A drone's spray tank hangs between two leg frames that lean inward by 20 degrees, and one of these on each side carries it. The frame offers a flat face with four M4 bolts, 87 mm apart across and 29 mm up the slope; a 20 mm tube runs behind the middle of the pattern. The tank's ledge is level, 120 mm wide, with its underside 26 mm below the pattern's centre. It starts 50 mm inboard of that centre and has, 34 mm inboard of it, two M5 threads 64 mm apart, whose spacing varies by 1.3 mm either way. Full tank and batteries weigh 22.5 kg and land at 3 g, at times on one side. A 25 mm strap that holds the batteries must also anchor here. The firm needs 600 a year.

One sheet with one bend does this: a sloping flange on the frame and a level shelf under the ledge. Laser and press brake need no tooling at 600 a year, and 5052 bends without cracking.

Each side carries 22.5 kg x 3 g / 2 = 331 N. It acts about 39 mm inboard of the bend, which puts 47 MPa on a 104 mm wide, 4 mm thick section. The window leaves only 48 mm of width between the bolt rows. The moment there is 331 N x 36.7 mm = 12.1 N m at the lower bolts and fades to nothing at the upper ones, so at most 11.5 N m reaches the window, which makes 90 MPa. A landing on one side can at most double that, to 180 MPa, only just under the metal's yield of 193 MPa. In 2 mm sheet even the shared load would give about 190 MPa at the bend, so I stay at 4 mm with an inside radius to match.

The flange has four 5.4 mm holes for self-clinching M4 nuts, so the bolts go in from outside with no spanner behind. The edges of the lower two lie 3.7 mm from the start of the bend, where 4 mm sheet wants about 8 mm, so if they were cut to size in the flat, bending would pull them oval and their nuts could spin. I have those two laser-cut as 4 mm pilots and drilled to 5.4 mm from outside after bending; their nuts then go in over a short anvil that fits inside the bend. The model shows the finished bracket, with all four at 5.4 mm, so the laser's flat pattern takes 4 mm for the lower two. The shelf's two holes are 6.5 mm for M5 screws, which takes up the tank's scatter. A 27 x 4 mm slot near the top takes the strap, and a 56 x 26 mm window saves weight between the bolts.

CAD program (build123d, mm):

```python
"""Tank bracket, as it sits on the right side. Origin on the ground under the middle of the drone, x outboard and z up;
the centre of the bolt pattern lies at x 171.6, y 0, z 288.4."""

from math import cos, radians, sin, tan
from build123d import *

CLINCH = {3: 4.2, 4: 5.4}          # holes of self-clinching nuts
SKID_X = 286
SLEEVE_D = 30
LEG_Y = 58
LEG_LEAN = 20
SKID_Z = SLEEVE_D / 2
TEE_BOLT = 14.5
TEE_T = 28
BRACE_AT = 296
LEDGE_Z = 262
BRACKET_T, BRACKET_W, BRACKET_TOP, BRACKET_TOE = 4, 104, 326, 126
BRACKET_SCREWS = [(138, y) for y in (-32, 32)]
BRACKET_HOLE = 6.5
STRAP_SLOT = (27, 4)
STRAP_SLOT_CORNER = 1
STRAP_SLOT_AT = 319
CUT = Mode.SUBTRACT


def level(z):
    return Plane.XY.offset(z)


def across(x):
    """Square to X: sketch coordinates are y and z."""
    return Plane.YZ.offset(x)


def beside(y):
    """Square to Y and facing -y: sketch coordinates are x and z."""
    return Plane.XZ.offset(-y)


def discs(d, spots=((0, 0),), plane=Plane.XY):
    with BuildSketch(plane) as sketch:
        with Locations(*spots):
            Circle(d / 2)
    return sketch.sketch


def both(size):
    return -size / 2, size / 2


SIDE = Pos(SKID_X, 0, SKID_Z) * Rot(0, -LEG_LEAN, 0)    # right skid frame: z up the legs, x outboard
BRACKET_BOLTS = [(y, BRACE_AT + s) for y in (TEE_BOLT - LEG_Y, LEG_Y - TEE_BOLT) for s in both(2 * TEE_BOLT)]
BRACKET_HEEL = (LEDGE_Z - BRACKET_T - SKID_Z + TEE_T / 2 * sin(radians(LEG_LEAN))) / cos(radians(LEG_LEAN))   # outside corner, along the leg
BRACKET_WINDOW, WINDOW_CORNER = (56, 26), 6

def spot(x, s):
    p = (SIDE * Pos(x, 0, s)).position
    return p.X, p.Z
outer, inner = -TEE_T / 2, -TEE_T / 2 - BRACKET_T
heel_in = BRACKET_HEEL + BRACKET_T / tan(radians(45 - LEG_LEAN / 2))
face = Plane(SIDE * across(outer).location)
with BuildPart() as bracket:
    with BuildSketch(beside(0)) as section:
        Polygon(spot(outer, BRACKET_TOP), spot(inner, BRACKET_TOP), spot(inner, heel_in), (BRACKET_TOE, LEDGE_Z),
                (BRACKET_TOE, LEDGE_Z - BRACKET_T), spot(outer, BRACKET_HEEL), align=None)
        fillet(section.vertices().sort_by_distance((*spot(inner, heel_in), 0))[0], BRACKET_T)
        fillet(section.vertices().sort_by_distance((*spot(outer, BRACKET_HEEL), 0))[0], 2 * BRACKET_T)
    extrude(amount=BRACKET_W / 2, both=True)
    with BuildSketch(face):
        with Locations(*BRACKET_BOLTS):
            Circle(CLINCH[4] / 2)  # finished size: the lower two are laser-cut as 4 mm pilots and drilled after bending
        with Locations((0, STRAP_SLOT_AT)):
            RectangleRounded(*STRAP_SLOT, STRAP_SLOT_CORNER)
        with Locations((0, BRACE_AT)):
            RectangleRounded(*BRACKET_WINDOW, WINDOW_CORNER)
    extrude(amount=-BRACKET_T, mode=CUT)
    extrude(discs(BRACKET_HOLE, BRACKET_SCREWS, level(LEDGE_Z)), -BRACKET_T, mode=CUT)

result = bracket.part
```
